On top of our toy robot, each eye is held in front of the body by a short link, and that link is yours. It connects two identical polypropylene balls, 11.5 mm in diameter on 5 mm necks, each moulded on a clip whose body begins 7.6 mm from the ball's centre.

Put the datum at the rear ball. Its neck comes straight up from below. The front ball lies level ahead of it, as close as you can bring it, and its neck points forward. The front neck must tilt 25° every way and also swing upright. The link must be able to swing on the rear ball from level to upright.

The eye's weight puts 1.2 N mm on the rear ball. Either ball should slip by 60 N mm, snap in by hand and pull out without damage. It is a dry indoor toy, 40,000 links a year.

Two sockets back to back do the job in one acetal moulding, a material that holds its spring fairly well. The seats are 12 mm apart, which leaves 0.5 mm between the balls.

Each seat is 11.35 mm, slightly under the ball, with lips that close to 11 mm at 1.2 mm past the centre. Slots 7.6 mm wide run across both ends in the same plane, so the rear neck can stand in one while the front neck points ahead or swings up.

With two sockets sharing one waist, the jaws would be too stiff. A 9 mm bore and a 1.2 mm slit along one side open the waist into a C that can spring. The small interference makes the grip sensitive: I expect 23 to 32 N mm, but moulding scatter could take it down to about 5, still above the eye's 1.2.

The mould has two cheeks that draw off along the slots, and a ball-ended pin for each seat.

The part in CadQuery (millimetres):

```python
"""Joint. One seat, at the origin, opens toward +Z and the other toward -Z. The slots run along Y, and a slit joins them at +Y.

On the robot the origin is the front ball, +Z points forward and +Y up. The rear ball, the brief's datum, is at Z = -12.
"""

from math import radians, sqrt, tan
import cadquery as cq

BALL_D = 11.5
SEAT_D = 11.35  # the jaws spring over the ball, which then slips at about 0.025 N m
LIP, LIP_TIGHT = 1.2, 0.25  # this far past the ball's centre they are this much too narrow
BELL_D, SEAT_PITCH, MOUTH_OUT = 16, 12, 1.9
WAIST_BLEND, SLOT_W = 3, 7.6
BORE_D, LEAD_IN = 9, 0.3  # behind the seat, and at its mouth
SLIT_W = 1.2  # the slot runs on as a slit, so that jaws of acetal can spring
DRAFT = 0.6


def joint_outline(plane):
    """Half section of two bells about their waist, the axis along the plane's Y."""
    r, centre, end = BELL_D / 2, SEAT_PITCH / 2, SEAT_PITCH / 2 + MOUTH_OUT
    # where the waist's blend meets the bells
    k = r / (r + WAIST_BLEND)
    neck_x, neck_y = k * sqrt((r + WAIST_BLEND) ** 2 - centre ** 2), centre * (1 - k)
    # where the rim's rounding meets the end face and the bell
    k = r / (r - LEAD_IN)
    rim_x = sqrt((r - LEAD_IN) ** 2 - (MOUTH_OUT - LEAD_IN) ** 2)
    bell_x, bell_y = k * rim_x, centre + k * (MOUTH_OUT - LEAD_IN)
    return (
        cq.Workplane(plane)
        .moveTo(0, -end)
        .lineTo(rim_x, -end)
        .tangentArcPoint((bell_x, -bell_y), relative=False)
        .threePointArc((r, -centre), (neck_x, -neck_y))
        .tangentArcPoint((neck_x, neck_y), relative=False)
        .threePointArc((r, centre), (bell_x, bell_y))
        .tangentArcPoint((rim_x, end), relative=False)
        .lineTo(0, end)
        .close()
    )


def seat_outline(plane, floor):
    """Half section of one seat with its lip, lead-in and bore, the ball's centre at the plane's origin."""
    r, mouth, back = SEAT_D / 2, sqrt(BALL_D ** 2 / 4 - LIP ** 2) - LIP_TIGHT / 2, -sqrt(SEAT_D ** 2 - BORE_D ** 2) / 2
    return (
        cq.Workplane(plane)
        .moveTo(BORE_D / 2, back)
        .radiusArc((r, 0), -r)
        .lineTo(mouth, LIP)
        .lineTo(mouth + LEAD_IN, MOUTH_OUT)
        .lineTo(0, MOUTH_OUT)
        .lineTo(0, floor)
        .lineTo(BORE_D / 2 - (back - floor) * tan(radians(DRAFT)), floor)
        .close()
    )


waist = cq.Plane.named("XZ", (0, 0, -SEAT_PITCH / 2))
joint = joint_outline(waist).revolve(360, (0, 0), (0, 1))

for plane in (cq.Plane.named("XZ"), cq.Plane((0, 0, -SEAT_PITCH), (1, 0, 0), (0, 1, 0))):
    joint = joint.cut(seat_outline(plane, -SEAT_PITCH / 2).revolve(360, (0, 0), (0, 1)))

slots = (
    cq.Workplane(waist)
    .pushPoints([(0, -SEAT_PITCH), (0, SEAT_PITCH)])
    .slot2D(SEAT_PITCH + SLOT_W, SLOT_W, 90)
    .extrude(BELL_D, both=True)
)

slit_out = SLIT_W / 2 + BELL_D * tan(radians(DRAFT))
slit = (
    cq.Workplane("XY")
    .polyline([(-SLIT_W / 2, 0), (SLIT_W / 2, 0), (slit_out, BELL_D), (-slit_out, BELL_D)])
    .close()
    .extrude(-SEAT_PITCH)
)

result = joint.cut(slots).cut(slit)
```
